Closes the gear housing on a robot's right wheel arm and carries the arm's outer pivot. Datum: pivot axis at the housing's inboard face; x rearward, y down, z outboard.
- Housing rim at z 13; its outline is given. Screw bosses for 2.2 mm screws at (−10, 6.5), (40.5, 9.3) and (46, −18.5). The last also stops the arm's upward swing, against a fixed roof at y −21.
- Pivot hole, 8.3 mm, in a fixed ABS wall whose inner face is at about z 18.2. Allow 30 N.
- Steel pins, 2 mm, at (9.8, −3.8) and (21.6, −6.1) end at z 14.1; one at (35.1, −6.2) ends at z 11.5. All need support.
- The wheel's axle, glass-filled nylon, turns at 85 rpm about (49.9, −3.5). Its end at z 12.2 has a 4.1 mm bore and needs a bearing for 13 N, from the wheel's load and the last gear's teeth at rated torque.
- The motor's pinion on the pivot axis ends at z 10 and must not creep off.
- No lubrication by the owner.
- 50,000 a year.

Two things turn on this cover: the arm on its pivot and the axle on its end. Acetal runs dry against ABS and nylon, so the cover can be its own bearing and needs no bushes. It is injection moulded.

The plate is 2.2 mm thick and follows the housing. Outside, an 8 mm stub, 3 mm long, enters the pivot hole; the shoulder behind it stops about 0.3 mm short of the wall and limits end play.

Inside, a 3.95 mm spigot reaches 5 mm down into the axle. It engages for 4.2 mm, so 13 N makes 13 / (3.95 x 4.2) = 0.8 MPa, little for acetal at this speed. The axle's glass fibres wear acetal faster than plain nylon would, though, so the spigot's wear is still to be measured in a life run.

Two pins end in blind holes in the plate. The third ends lower, so a boss comes down to meet it. A hollow boss on the pivot axis ends at z 10.5, half a millimetre over the pinion, and traps it. Its bore runs on into the stub, which keeps that thick spot from sinking.

The part in OpenSCAD (millimetres):

```openscad
// Right gear cover.

$fn = 96;
eps = 0.01;

LEAD_IN = 0.3;
DRAFT = 0.5;  // shallow walls take twice the draft
SMALL_BOSS = 5;
SMALL_CLEAR = 2.4;
PIN = 2;
TYRE_R = 32.5;
ARM = 50;
PIVOT_Z = 29;
ARM_X = 113;  // the gear case begins at ARM_X
CASE_DEPTH = 13;
COVER_T = 2.2;
ARM_RISE = asin((TYRE_R - PIVOT_Z) / ARM);
WELL_X = [91.5, 131];
SLEEVE_R = 13.8;  // the arm's two journals
STUB_R = 4;
AXLE_BULGE = 13.9;  // radius of the gear case round the axle
ROOF_Z = 50;
CASE_BOSSES = [[-10, -6.5], [40.5, -9.3], [46, ROOF_Z - PIVOT_Z - SMALL_BOSS / 2]];  // the last is the up-stop
PINION = 12;
FINE = 0.5;
COARSE = 0.7;
WHEEL_STAGES = [[FINE, 30], [FINE, 36], [FINE, 42], [COARSE, 31]];  // 67.8 to 1
LEVELS = [[2.3, 6.3], [6.7, 9.5], [9.9, 12.7]];  // of the gears over the case's inboard face
GEAR_PIN = 12;  // length and lower ends of the three idlers' pins
PIN_FOOT = [2.1, 2.1, -0.5];
EDGE_R = 1.2;

function polar(r, angle, centre = [0, 0]) = centre + r * [cos(angle), sin(angle)];
function heading(a, b) = atan2(b.y - a.y, b.x - a.x);
function centres(stage) = stage[0] * (PINION + stage[1]) / 2;

// Three idlers and axle, measured rearward and upward from the pivot.
a3 = centres(WHEEL_STAGES[2]);
a4 = centres(WHEEL_STAGES[3]);
first = polar(centres(WHEEL_STAGES[0]), 21);
second = polar(centres(WHEEL_STAGES[1]), 11, first);
axle = polar(ARM, ARM_RISE);
span = norm(axle - second);
third = polar(a3, heading(second, axle) + acos((a3 * a3 + span * span - a4 * a4) / (2 * a3 * span)), second);

face = CASE_DEPTH + COVER_T;
shoulder = WELL_X[1] - 0.1 - ARM_X;

module disc(d, z0, z1, at = [0, 0]) {
    translate([at.x, at.y, z0]) cylinder(h = z1 - z0, d = d);
}

// A round spigot or hole with draft: true size at z0 and narrower at z1.
// It starts eps before z0.
module taper(d, z0, z1, at = [0, 0]) {
    way = sign(z1 - z0);
    length = abs(z1 - z0);
    slope = tan(2 * DRAFT);
    translate([at.x, at.y, z0 - way * eps])
        rotate([way < 0 ? 180 : 0, 0, 0])
            cylinder(h = length + eps, r1 = d / 2 + eps * slope, r2 = d / 2 - length * slope);
}

// Holes upward from the face at mouth, each with a lead-in chamfer.
module bores(points, d, mouth, end) {
    for (p = points)
        translate(p)
            rotate_extrude()
                polygon([
                    [0, mouth - eps],
                    [d / 2 + LEAD_IN + eps, mouth - eps],
                    [d / 2, mouth + LEAD_IN],
                    [d / 2, end],
                    [0, end]
                ]);
}

// Chamfers the end of a round spigot that points along way (1 or -1).
module tip(at, d, end, way) {
    translate(at)
        rotate_extrude()
            polygon([
                [d / 2 - LEAD_IN - eps, end + way * eps],
                [d / 2 + 0.1, end + way * eps],
                [d / 2 + 0.1, end - way * (LEAD_IN + 0.1)]
            ]);
}

// A disc of the cover plate, its outer edge rounded.
module plate(r, at = [0, 0]) {
    translate(at)
        rotate_extrude()
            polygon(concat(
                [[0, CASE_DEPTH], [r, CASE_DEPTH]],
                [for (i = [0:16]) polar(EDGE_R, i * 90 / 16, [r - EDGE_R, face - EDGE_R])],
                [[0, face]]
            ));
}

module case_plate() {
    hull() {
        plate(12.6, [0, 2]);
        plate(13.6, third);
    }
    plate(SLEEVE_R + 1.2);
    plate(AXLE_BULGE, axle);
}

module left_gear_cover() {
    difference() {
        union() {
            case_plate();
            for (p = CASE_BOSSES) disc(SMALL_BOSS, CASE_DEPTH, face, p);
            disc(2 * STUB_R + 3, CASE_DEPTH + 1, shoulder);
            disc(2 * STUB_R, CASE_DEPTH + 1, shoulder + 3);
            taper(7, CASE_DEPTH, LEVELS[1][1] + 1);  // keeps the pinion on its shaft
            taper(5, CASE_DEPTH, LEVELS[1][1] + 0.2, third);
            taper(3.95, CASE_DEPTH, 8, axle);
        }
        taper(4.6, LEVELS[1][1] + 1, shoulder + 1);
        tip(axle, 3.9, 8, -1);
        tip([0, 0], 2 * STUB_R, shoulder + 3, 1);
        bores([first, second], PIN + 0.05, CASE_DEPTH, PIN_FOOT[0] + GEAR_PIN + 0.1);
        bores([third], PIN + 0.05, LEVELS[1][1] + 0.2, PIN_FOOT[2] + GEAR_PIN + 0.1);
        for (p = CASE_BOSSES) disc(SMALL_CLEAR, CASE_DEPTH - eps, face + eps, p);
    }
}

mirror([0, 1, 0]) left_gear_cover();
```
